Round a refrigerator's door opening, a frame separates the warm steel face from the cold steel liner. This is its horizontal member, used at top and bottom: 6,000 a year. Measure w from the gasket's centre line towards the opening, and y back from the front face.

- The frame measures 636 mm across between centre lines, and meets upright members of the same section at square corners.
- The 0.8 mm steel face ends at w = 10. The front must continue flush from there.
- The liner's edge is 0.5 mm thick, at w = 22.5 to 23, and starts at y = 14. It must be held.
- A 3 mm heater wire runs at w = 0 against the back of the steel. Its two ends leave backwards at mid-length of the bottom member.
- Foam rises behind and must not reach the wire or the front.
- Wiped daily; one side near 0 °C, the other at up to 35 °C.

The piece must conduct little heat and keep one section all round the frame, which suits a PVC extrusion. It is sawn to 45 degree mitres at both ends, so corners close without separate pieces.

The section begins behind the steel face, comes forward flush at w = 10.3, and turns back along the opening to y = 24. Most walls are 1.5 mm; the visible front is 2.3 mm.

A slot 0.8 mm wide and 10 mm deep takes the liner's 0.5 mm edge. Behind the steel, a groove 4 mm wide leaves 2.8 mm for the 3 mm wire, so the wire is pressed lightly against the metal that it has to warm.

One 8 mm hole at mid-length lets the wire's ends out. Every rail has it, so top and bottom are the same piece. It must be sealed before foaming, round the wires at the bottom and on its own at the top.

The part in CadQuery (millimetres):

```python
"""Breaker rail, drawn standing on end: X is w, Y is y, and Z runs along its length from the middle."""

import cadquery as cq

HALF = 343
T = 0.8
LINER_EDGE = 14
FRAME_W = 2 * HALF - 50
BREAKER = [(-6, T), (-2, T), (-2, 3.6), (2, 3.6), (2, T), (10.3, T), (10.3, 0), (24.5, 0), (24.5, 24), (23, 24),
           (23, LINER_EDGE), (22.2, LINER_EDGE), (22.2, 24), (21, 24), (21, 12.5), (23, 12.5),
           (23, 2.3), (3.5, 2.3), (3.5, 5.1), (-3.5, 5.1), (-3.5, 2.3), (-6, 2.3)]
TAIL_HOLE = 8


def make_strip(section, length):
    """One side of a mitred frame, with its length measured on the gasket's centre line."""
    mitre = (
        cq.Workplane("XZ")
        .polyline([(w, s * (length / 2 - w)) for w, s in ((-25, -1), (25, -1), (25, 1), (-25, 1))])
        .close()
        .extrude(30, both=True)
    )
    return cq.Workplane("XY").polyline(section).close().extrude(length / 2 + 30, both=True).intersect(mitre)


tail_hole = cq.Workplane("XZ").circle(TAIL_HOLE / 2).extrude(-6)  # for the heater's tails

result = make_strip(BREAKER, FRAME_W).cut(tail_hole)
```
